- Covers the joint where a mist pipe leaves the top of a disinfectant tank, and turns drips from the pipe outward.
- It rests on a level seat made by two loose lids that meet on the centre line: 116 mm square with corner radii of 44 mm, and an 85 mm hole in the middle. Datum: the centre of that seat.
- The pipe is 75 to 75.3 mm across and stands upright on the axis. It is pushed in after this part is in place and pulled out before it is lifted off.
- No tools, and no load but its own weight and knocks from hands.
- It is in full view.
- 1,000 a year.

Nothing loads this cover, so looks, drips and an easy fit set its shape. A 2 mm ABS moulding, open below, comes straight off its core.

The foot follows the seat: 116 mm square with 44 mm corners, nearly upright for the first 4 mm. From there the sides slope in to 86 mm square at 26 mm height, so drips that land on them run outward. The upper edge is rounded 2.5 mm.

The hole is 75.6 mm, which leaves at least 0.15 mm all round the thickest pipe. That is loose enough to pass by hand and close enough for the pipe to centre the collar. No clip is needed, because the pipe keeps it from sliding off and its weight keeps it down.

The collar alone would not turn away what runs down the pipe itself: that would go through the open gap, 0.15 to 0.3 mm all round, and on to the joint. So a 72 x 3 mm EPDM O-ring comes with each collar. It is put on the pipe before the pipe is pushed in, and slid down by hand onto the collar's flat top once the pipe is in. Stretched by 4%, it grips the pipe, covers the gap and sheds the drips outward. It is then 2.9 mm thick, and the flat between the hole and the rounded edge is 3.9 mm wide at its narrowest, so the ring lies wholly on it. When the pipe is pulled out, the ring stays on it and leaves the collar free.

CAD program (FreeCAD, mm):

```python
"""Collar."""

import math

import FreeCAD as App
import Part
from FreeCAD import Vector

THIN = 2  # small mouldings
COLLAR_W, COLLAR_R, COLLAR_TOP_W, COLLAR_TOP_R, COLLAR_H, COLLAR_FOOT = 116, 44, 86, 36, 26, 4
PIPE_D = 75


def rounded(w, r, z=0):
    h = w / 2
    c = h - r
    m = c + r * math.sqrt(0.5)
    edges = []
    for angle in (0, 90, 180, 270):
        turn = App.Rotation(Vector(0, 0, 1), angle)
        a, b, mid, d = [turn.multVec(Vector(x, y, z)) for x, y in ((h, -c), (h, c), (m, m), (c, h))]
        edges += [Part.LineSegment(a, b).toShape(), Part.Arc(b, mid, d).toShape()]
    return Part.Wire(edges)


def collar_body(inset=0.0):
    rows = [(COLLAR_W + 0.4, COLLAR_R + 0.2, -inset), (COLLAR_W, COLLAR_R, COLLAR_FOOT - inset / 4), (COLLAR_TOP_W + inset, COLLAR_TOP_R + inset / 2, COLLAR_H - inset)]
    return Part.makeLoft([rounded(w - 2 * inset, r - inset, z) for w, r, z in rows], True, True)


p = collar_body()
p = p.makeFillet(2.5, [e for e in p.Edges if e.CenterOfMass.z > COLLAR_H - 0.01])
p = p.cut(collar_body(THIN))
p = p.cut(Part.makeCylinder(PIPE_D / 2 + 0.3, 3 * COLLAR_H, Vector(0, 0, -1.5 * COLLAR_H)))  # an O-ring 72 x 3 on the pipe lies on the flat round it, and covers the gap

result = p
Part.show(result)
```
